One of two links between the base and the handle of a folding magnifier lamp.

- Datum: lower pivot, on the inner face; x to the rear, y up the leg, z outward.
- Lower joint: a base lug offers flat lands at z 7.7, between 11 and 15.6 mm diameter. A 4 mm shoulder screw from outside pulls on a square nut, 5.5 x 2.4, that must seat at z 4.5.
- The base's top lies 9 mm below this pivot and ends 9 mm behind it. It must stop the leg upright and, a quarter turn back, lying flat.
- Upper joint at y 122.5: the handle's ring (14.6 outside, 9.4 bore) rubs at z 0. Disc springs, 10 mm across, seat at z 3; the 7 mm screw head above them ends at z 6.3 and must not stand out.
- The handle's stop meets the rear edge at x 8.5, y 114.5 to 120, z 0 to 2.
- Load: up to 204 N along each pivot; 0.95 N m shared by two legs.
- Yearly need: 100,000.

Everything here lies along the pivots, so the leg is moulded in ABS and drawn that way, without slides. It is 17 mm wide and 7.5 mm thick, which sinks the upper screw head.

The outside is smooth. The inside is cored to a 2 mm wall and stiffened by seven crosses of 1.2 mm ribs, thin enough not to show as sink marks. Solid hubs surround both pivots.

The lower end does the stopping. Its toe is square at the front, which holds the leg upright on the base, and rounded at the rear, so that it can swing back. The rear edge flares to 9.4 mm from the axis, so it lands on the base's rear edge at a quarter turn.

A ring 15.6 mm outside and 12 mm in bore stands 0.2 mm proud to meet the lug. The nut's pocket is 5.7 mm square and 4.5 mm deep; it keeps the nut from turning and leaves 3 mm of plastic under the clamp.

CAD program (CadQuery, mm):

```python
"""Right leg."""

from math import atan, degrees, radians, tan
import cadquery as cq

WALL, RIB, PLAY = 2, 1.2, 0.2
DRAFT, RIB_DRAFT = 1, 0.6
PIN_L = 8
PIVOT_HOLE = 4.2
PIVOT_RECESS = 10.4
PIVOT_FLOOR = 3
DISCS = 3
DISC_H = 0.5
NUT_W = 5.5
NUT_PLAY = 0.1
GRIP = PIN_L - DISCS * DISC_H
LEAN_RING = (15.6, 12)
FOLD_RING = (14.6, 9.4)
BRIDGE_H = 6.5
PIVOT_Z = 15.5
LUG_FLOOR = 3.3
LEG_L, LEG_R, LEG_T, LEG_X, LEG_EDGE = 122.5, 8.5, 7.5, 19, 2.8
TOE, FLARE, FLARE_Y, FLARE_END = PIVOT_Z - BRIDGE_H, 9.4, 16, 45
CROSSES, CROSS_PITCH, HUB_D = 7, 15.5, 11
LUG_X = LEG_X + LEG_T + PLAY
LEG_NUT_DEPTH = LUG_X + LUG_FLOOR - GRIP - LEG_X


def lean(height, angle=DRAFT):
    return height * tan(radians(angle))


def outline(*corners):
    """A sketch through corners (u, v); (u, v, r) rounds that corner."""
    points = [c[:2] for c in corners]
    sketch = cq.Sketch().polygon(points + points[:1])
    for u, v, r in (c for c in corners if len(c) == 3):
        sketch = sketch.reset().vertices(cq.selectors.NearestToPointSelector((u, v, 0))).fillet(r)
    return sketch.reset()


def post(d, z0, z1, y=0):
    """A round drafted boss or recess at y: d at z0, narrowing toward z1."""
    h = abs(z1 - z0)
    return cq.Solid.makeCone(d / 2, d / 2 - lean(h), h, cq.Vector(0, y, z0), cq.Vector(0, 0, z1 - z0))


# the square toe stops the leg upright, the flare stops it lying flat
shape = (
    outline((-LEG_R, -TOE), (LEG_R - 0.4, -TOE, LEG_R), (FLARE, FLARE_Y, 60), (LEG_R, FLARE_END, 200), (LEG_R, LEG_L), (-LEG_R, LEG_L))
    .push([(0, LEG_L)])
    .circle(LEG_R)
    .reset()
    .clean()
)

slant = degrees(atan(CROSS_PITCH / (2 * (LEG_R - WALL))))
crosses = [(0, LEG_L / 2 + (i - (CROSSES - 1) / 2) * CROSS_PITCH) for i in range(CROSSES)]
inside = next(iter(shape)).outerWire().offset2D(-WALL)[0]
pockets = (
    cq.Sketch()
    .face(inside)
    .circle(HUB_D / 2, mode="s")
    .rect(2 * LEG_R, 2 * RIB, mode="s")
    .push([(0, LEG_L)])
    .circle(FOLD_RING[0] / 2 + PLAY, mode="s")
    .reset()
    .push(crosses)
    .rect(2 * CROSS_PITCH, RIB, angle=slant, mode="s")
    .rect(2 * CROSS_PITCH, RIB, angle=-slant, mode="s")
    .reset()
    .clean()
)
pocket_cut = (
    cq.Workplane("XY")
    .newObject([f for f in pockets if f.Area() > 8])
    .extrude(LEG_T - WALL, taper=RIB_DRAFT)
)

half = NUT_W / 2 + NUT_PLAY
nut = cq.Workplane("XY").rect(2 * half, 2 * half).extrude(LEG_NUT_DEPTH, taper=RIB_DRAFT)

leg = (
    cq.Workplane("XY")
    .placeSketch(shape)
    .extrude(LEG_T, taper=DRAFT)
    .faces(">Z")
    .edges()
    .fillet(LEG_EDGE)
    .union(post(LEAN_RING[0], LEG_T - LEG_EDGE, LEG_T + PLAY))
    .cut(cq.Workplane("XY", origin=(0, 0, LEG_T)).circle(LEAN_RING[1] / 2).extrude(PLAY))
    .cut(pocket_cut)
    .cut(cq.Workplane("XY").pushPoints([(0, 0), (0, LEG_L)]).circle(PIVOT_HOLE / 2).extrude(LEG_T))
    .cut(post(PIVOT_RECESS, LEG_T, PIVOT_FLOOR, LEG_L))
    .cut(nut)
)

result = leg
```
